Sixty thousand a year of a small water cylinder's body, which lifts the shoulder of a teaching toy. Children should see the piston move.

The cylinder swings between two lugs with 3.85 mm holes, 3 mm thick, inner faces 14.2 mm apart. Take the line through those holes as datum. The piston suits a 10.2 mm bore. Its nose lies 9 mm before its back and leaves room for water round it; the seal's front lip lies 6.7 mm before the back. The back travels from 7.4 to 28.2 mm from the datum. A collar on the rod then meets the cap's inner face, at 42.4 mm.

The cap snaps on from the end: its skirt is 6 mm long and 13.3 mm across inside, with two catches that close to 12.5 mm, 3 mm behind the inner face. Soft tube of 2 mm bore arrives from the side near the datum. A rubber lip seal runs in the bore at 2 bar, and at 7 bar when forced.

Translucent polypropylene shows the piston, stands water and takes the cap's snap. A 1.1 mm wall gives a 12.4 mm outside that suits the catches, and a hoop stress of 0.7 x 10.2 / 2.2 = 3.2 MPa at 7 bar.

The seal wants a parallel bore and the mould wants draft. So most of the bore has only 0.05 degrees, and the closed end 0.5, which frees the polished side core. That end reaches to 8.1 mm from the datum, so the seal's front lip runs in it for the first 7.4 mm of travel. The bore is at most 2 x 7.4 x tan 0.5° = 0.13 mm narrower there, and the rubber lip bends in by half of that.

The mouth stands at 42.4 mm, where the collar must stop. That leaves 14 mm between piston and cap at full travel, which keeps the rod straight.

Two 3.6 mm trunnions are moulded on, with shoulders 13.8 mm apart that centre the barrel between its lugs. The barbed nipple stands on the side at the closed end, ahead of the seal. At the mouth a small bead holds the catches, and a flange behind the skirt backs the cap.

The model, in FreeCAD:

```python
"""Shoulder barrel."""

from math import radians, tan
import FreeCAD as App
import Part
from FreeCAD import Vector

WALL = 1.1
BOSS_DRAFT = 0.5
LEAD_IN = 0.3
PIN_D = 3.6  # trunnions and link pins
ARM_BORE = 10.2
BORE_DRAFT, BORE_TAPERED = 0.05, 0.22  # where the seal mostly runs; the share at the closed end that has a boss's draft, where the seal starts
FLOOR_X = -1.6  # the inside of a barrel's closed end
PISTON_LENGTH = 9
STROKE = 35
CAP_SKIRT = 6
CAP_BEAD = 0.4
CAP_CATCH = 2.95
TRUNNION = 10  # from the middle to each end
NIPPLE_D, NIPPLE_BARB, NIPPLE_BORE, NIPPLE_LENGTH, NIPPLE_X = 2.8, 0.2, 1.25, 5.5, -0.3  # for tube of 2 x 3.2

X, Y, Z = Vector(1, 0, 0), Vector(0, 1, 0), Vector(0, 0, 1)


def turned(profile, axis, out=X, at=Vector(0, 0, 0)):
    """A profile of (radius, place along the axis), drawn towards out and revolved about the axis through at."""
    points = [at + out * radius + axis * place for radius, place in profile]
    return Part.Face(Part.makePolygon(points + points[:1])).revolve(at, axis, 360)


def post(at, axis, d, length, draft=BOSS_DRAFT, tip=0.0):
    """A round post, or the pin that cores a hole: d across at its start, with a chamfer at its tip."""
    r = d / 2 - length * tan(radians(draft))
    end = [(r, length - tip), (r - tip, length)] if tip else [(r, length)]
    return turned([(0, 0), (d / 2, 0), *end, (0, length)], axis, at=at)


def mouth_x(stroke):
    return FLOOR_X + PISTON_LENGTH + stroke


def barrel_bore(bore, stroke):
    """The polished side core of a barrel, with its shank. It is all but parallel, for the seal's sake."""
    r, mouth = bore / 2, mouth_x(stroke)
    knee = FLOOR_X + BORE_TAPERED * (mouth - FLOOR_X)
    narrow = r - (mouth - knee) * tan(radians(BORE_DRAFT))
    return turned([(0, FLOOR_X), (narrow - (knee - FLOOR_X) * tan(radians(BOSS_DRAFT)), FLOOR_X + 0.2), (narrow, knee), (r, mouth - 1.3), (r + 0.3, mouth), (r + 0.3, mouth + 30), (0, mouth + 30)], X, -Y)


def barrel_tube(bore, stroke):
    """A barrel's outside: rounded foot, and at the mouth a flange and the bead that its cap snaps over."""
    r, mouth, foot = bore / 2 + WALL, mouth_x(stroke), FLOOR_X - WALL
    flange, catch = mouth - CAP_SKIRT, mouth - CAP_CATCH
    neck = [(r, flange - 1.3), (r + 1.2, flange - 1.25), (r + 1.2, flange - 0.1), (r, flange - 0.05), (r, catch + 0.05), (r + CAP_BEAD, catch + 0.1), (r + CAP_BEAD, catch + 0.8), (r, mouth - 1)]
    return turned([(0, foot), (r - 0.7, foot + 0.2), (r, foot + 0.9), *neck, (r, mouth), (0, mouth)], X, -Y)


def nipple_skin(root, sunk):
    """(radius, place) along a barbed nipple, from within the wall to its tip."""
    r, barb = NIPPLE_D / 2, NIPPLE_LENGTH - 2.4
    return [(radius, root + out) for radius, out in ((0, -sunk), (r + 0.5, -sunk), (r + 0.45, 0.6), (r, 0.65), (r - 0.02, barb), (r + NIPPLE_BARB - 0.02, barb + 0.1), (r - 0.2, NIPPLE_LENGTH), (0, NIPPLE_LENGTH))]


def side_port(bore):
    """The pin that bores a nipple that stands on the barrel. The port opens ahead of the seal."""
    start = bore / 2 + WALL + NIPPLE_LENGTH + 0.1
    return post(Vector(NIPPLE_X, start, 0), -Y, NIPPLE_BORE + 0.1, start - (bore / 2 - 1.5))


def nipple(bore):
    return turned(nipple_skin(bore / 2 + WALL, 2), Y, at=Vector(NIPPLE_X, 0, 0))


bore = ARM_BORE
stroke = STROKE
shoulder = ARM_BORE / 2 + WALL + 0.7
end = TRUNNION

bosses = [post(Vector(0, 0, 0), Z * side, PIN_D + 0.8, shoulder) for side in (1, -1)]
pins = [post(Z * (side * (shoulder - 0.5)), Z * side, PIN_D + 0.02, end - (shoulder - 0.5), tip=LEAD_IN) for side in (1, -1)]

barrel = barrel_tube(bore, stroke).multiFuse(bosses + pins + [nipple(bore)]).removeSplitter()
barrel = barrel.cut(side_port(bore))
barrel = barrel.cut(barrel_bore(bore, stroke))

result = barrel.removeSplitter()
Part.show(result)
```
